A ball screw raises and lowers the spindle's slide. Design the link between its nut and the slide.

Datum: the screw's axis, at the underside of the nut's flange; x toward the slide, z up.
- Nut: body 50 mm round, reaching down to z = -76. Flange 80 mm across y, 62 mm across x. Six M8 screws on a 65 mm circle, at 45, 90, 135, 225, 270 and 315° from x, enter 11 mm.
- Slide: flat back at x = 76. Four M8 screws come through it at y = ±25, z = -12 and -38, and enter 16 mm.
- Guide blocks: inner faces at y = ±56.
- Home switch: its face passes at x = -37 and must sense steel 2 mm away.

Thrust is 3.0 kN steady and 7.8 kN at peak, both ways. One a machine, 20 a year.

The thrust acts 76 mm from the slide, so the joint sees 7.8 kN × 76 mm = 593 N m. With the block 50 mm high, tipping about one edge, the far pair of M8 screws takes about 7 kN each, well under a preload of some 17 kN. Friction under all four, at 0.15, holds about 10 kN against the 7.8 kN of shear.

I mill it from one block of C45: 111 × 90 × 50 mm. A solid block has no welds to distort, and the nut's bore can be held parallel to the slide's face and square to the flange's seat. The back lies at x = -35 for the switch and leaves 10 mm of wall behind the bore. The 90 mm width carries the whole flange and clears the guide blocks by 11 mm a side.

The bore is 50 H7 with a small lead-in. Threads are 15 mm deep for the nut and 18 mm for the slide. Blackening and a film of oil keep off rust without changing the fits. The face toward the slide, and the slide's back, must be wiped free of oil with solvent before they are bolted together: oiled, at a friction of about 0.1, the four screws would hold only 6.8 kN, and the joint would slip at peak thrust.

The model, in FreeCAD:

```python
"""Nut housing."""

import FreeCAD as App
import Part
from FreeCAD import Vector
from math import cos, radians, sin

PITCH = {4: 0.7, 5: 0.8, 6: 1, 8: 1.25, 10: 1.5, 12: 1.75, 16: 2, 24: 3}
CORE = {4: 3.3, 5: 4.2, 6: 5, 8: 6.8, 10: 8.5, 12: 10.2, 16: 14, 24: 21}
LEAD_IN = 0.5
BLOCK = {"Y": (30, 60, 45, 92, 120, 40, 60, 8), "Z": (25, 48, 40, 58, 84, 35, 35, 6)}
BEAM_BACK = -860
BEAM_D = 200
BEAM_SEAT = 17
Y_SEAT_X = BEAM_BACK + BEAM_D + BEAM_SEAT
CARRIAGE_X = Y_SEAT_X + BLOCK["Y"][2]
CARRIAGE_T = 19
CARRIAGE_FACE = CARRIAGE_X + CARRIAGE_T
RIB_H = 88
SCREW_X = -530
NUT_D = 50
NUT_PCD = 65
HOUSING_H, HOUSING_HALF, HOUSING_BACK = 50, 45, 35
Z_SEAT_X = CARRIAGE_FACE + RIB_H
SLIDE_X = Z_SEAT_X + BLOCK["Z"][2]
LAND_H = 3
UP = Vector(0, 0, 1)
FRONT = Vector(1, 0, 0)


def block(xs, ys, zs):
    """A box between two values on each axis."""
    return Part.makeBox(*(b - a for a, b in (xs, ys, zs)), Vector(xs[0], ys[0], zs[0]))


def holes(body, points, way, d, depth):
    """Plain holes into the face that looks along way."""
    for point in points:
        body = body.cut(Part.makeCylinder(d / 2, depth, point, way * -1))
    return body


def drilled(body, points, way, d, depth):
    """Blind holes that end in the drill's point."""
    body = holes(body, points, way, d, depth)
    for point in points:
        body = body.cut(Part.makeCone(d / 2, 0, 0.3 * d, point - way * depth, way * -1))
    return body


def tapped(body, points, way, d, depth):
    """Blind threads, drilled two pitches deeper."""
    body = holes(body, points, way, d, depth)
    return drilled(body, points, way, CORE[d], depth + 2 * PITCH[d])


def lead_in(body, point, way, d):
    return body.cut(Part.makeCone(d / 2 + LEAD_IN, d / 2, LEAD_IN, point, way * -1))


def about(middle, span):
    return (middle - span / 2, middle + span / 2)


def ring(pcd, z, angles=(45, 135, 225, 315)):
    return [Vector(pcd / 2 * cos(radians(a)), pcd / 2 * sin(radians(a)), z) for a in angles]


NUT_POINTS = ring(NUT_PCD, 0, (45, 90, 135, 225, 270, 315))
HOUSING_POINTS = [Vector(SLIDE_X - LAND_H - SCREW_X, y, z) for y in about(0, 50) for z in about(-HOUSING_H / 2, 26)]

housing = block((-HOUSING_BACK, SLIDE_X - LAND_H - SCREW_X), about(0, 2 * HOUSING_HALF), (-HOUSING_H, 0))
housing = holes(housing, [Vector(0, 0, 0)], UP, NUT_D, HOUSING_H)  # DIN 69051 nut 32 x 10, H7
housing = lead_in(housing, Vector(0, 0, 0), UP, NUT_D)
housing = tapped(housing, NUT_POINTS, UP, 8, 15)
housing = tapped(housing, HOUSING_POINTS, FRONT, 8, 18)

result = housing.removeSplitter()
Part.show(result)
```
